A drone needs 40 litres of petrol in a bay between two bulkheads 405 mm apart, 60 tanks a year, strapped down on two 15 mm rails at ±70 mm. From the rails' top, the centre line and the front bulkhead: brackets limit the half width to 268 mm, the hull to 190 at rail height and 255 at 50 mm up; wing spars cross 241 mm up, from 183 to 239 mm aft, and 250 up, from 341 to 361; and screw heads stand 6 mm off the rear bulkhead, low down. It takes a 38 mm filler plug 117 mm aft, a 12 mm breather that must stay in air during a climb, and, 289 mm aft, a pump 46 across in a seal for a 50 mm hole, which reaches 245 mm below its flange.

Volume in an awkward space comes first, so I mould the tank to the bay: 520 x 386 x 228 mm, with lower corners of 105 mm radius that follow the hull. Inside the walls that gives about 41 litres, which leaves a little air over 40.

HDPE stands petrol. Rotational moulding makes a closed hollow body in one piece, and its simple mould suits 60 a year better than a blow mould. It asks for an even wall, 3 mm here, and round edges, 20 mm at the ends. Grooves 6 mm deep along top and bottom stiffen the flat faces.

The screw heads leave 399 mm of length, but the tank can't fill it: HDPE swells by about 2% in petrol, 8 mm here, and the moulding may stray by 1%, 4 mm. A tank of 394 mm could grow to 406, jam in its bay and chafe on the heads. At 386 mm it grows to 398 at most. It stands midway, with about 6.5 mm free at each end, where it needs 6.

The filler neck and the pump's neck stand in the gaps beside the main spar. The breather has its own dome well forward, where the air gathers in a climb. The pump is longer than the tank is deep, so its foot reaches into a sump 84 mm across and 12 deep, which hangs between the rails and also gathers the last fuel.

CAD program (CadQuery, mm):

```python
"""Fuel tank. x: left, y: aft from the tank's middle, which lies 200 mm behind the front bulkhead, z: up from the rails' top.
TANK_Y, NECK_Y and PUMP_Y count from the drone's nose, 1083 mm ahead of that bulkhead's rear face."""

import cadquery as cq

SIDES = (1, -1)  # left, right
TANK, TANK_Y, TANK_ROUND, TANK_WALL = (520, 386, 228), 1283, (105, 45, 20), 3  # 40 litres, with room at both ends, as HDPE swells in petrol
TANK_RIB, TANK_RIB_X = (20, 6), 110  # radius and depth, in its top and its bottom
NECK_Y, NECK_D, NECK_HEIGHT, FILLER_D, TANK_PORT_D = 1200, 50, 16, 38, 12
DOME, DOME_D, DOME_ROUND = (180, NECK_Y), 40, 6  # the breather stands on a dome, forward, where the air is in a climb
PUMP_Y = 1372
PUMP_NECK = (66, 8)
PUMP_HOLE = 50
SUMP = (84, 12)


def rod(start, d, length):
    """An upright cylinder from start, downward if length is negative: a drill's hole, or a boss."""
    return cq.Workplane("XY", origin=start).circle(d / 2).extrude(length)


def tank_body(depth):
    body = (
        cq.Workplane("XY", origin=(0, 0, TANK[2] / 2))
        .box(*(size - 2 * depth for size in TANK))
        .edges("|Y and <Z").fillet(TANK_ROUND[0] - depth)
        .edges("|Y and >Z").fillet(TANK_ROUND[1] - depth)
        .faces("|Y").edges().fillet(TANK_ROUND[2] - depth)
    )
    necks = (((0, NECK_Y), NECK_D, NECK_HEIGHT), (DOME, DOME_D, NECK_HEIGHT), ((0, PUMP_Y), *PUMP_NECK))
    for (x, y), d, high in necks:
        body = body.union(rod((x, y - TANK_Y, TANK[2] - 10), d - 2 * depth, high + 10 - depth))
    body = body.union(rod((0, PUMP_Y - TANK_Y, 10), SUMP[0] - 2 * depth, -(SUMP[1] + 10 - depth)))
    body = (
        body.edges("%CIRCLE")
        .filter(lambda edge: round(edge.Center().z, 3) in (depth, TANK[2] - depth))
        .fillet(2 + depth)
    )
    body = body.faces(">Z").faces(">X").edges().fillet(DOME_ROUND - depth)
    body = body.faces("<Z").edges().fillet(DOME_ROUND - depth)
    r, deep = TANK_RIB
    ribs = (
        cq.Workplane("XZ")
        .pushPoints([(side * TANK_RIB_X, z) for side in SIDES for z in (deep - r, TANK[2] + r - deep)])
        .circle(r + depth)
        .extrude(TANK[1], both=True)
    )
    return body.cut(ribs)


def tank_holes():
    ports = (((0, NECK_Y), NECK_HEIGHT, FILLER_D, 16), (DOME, NECK_HEIGHT, TANK_PORT_D, 9), ((0, PUMP_Y), PUMP_NECK[1], PUMP_HOLE, 20))
    return [rod((x, y - TANK_Y, TANK[2] + z), d, -depth) for (x, y), z, d, depth in ports]


def make_tank():
    tank = tank_body(0).cut(tank_body(TANK_WALL))
    for hole in tank_holes():
        tank = tank.cut(hole)
    return tank


result = make_tank()
```
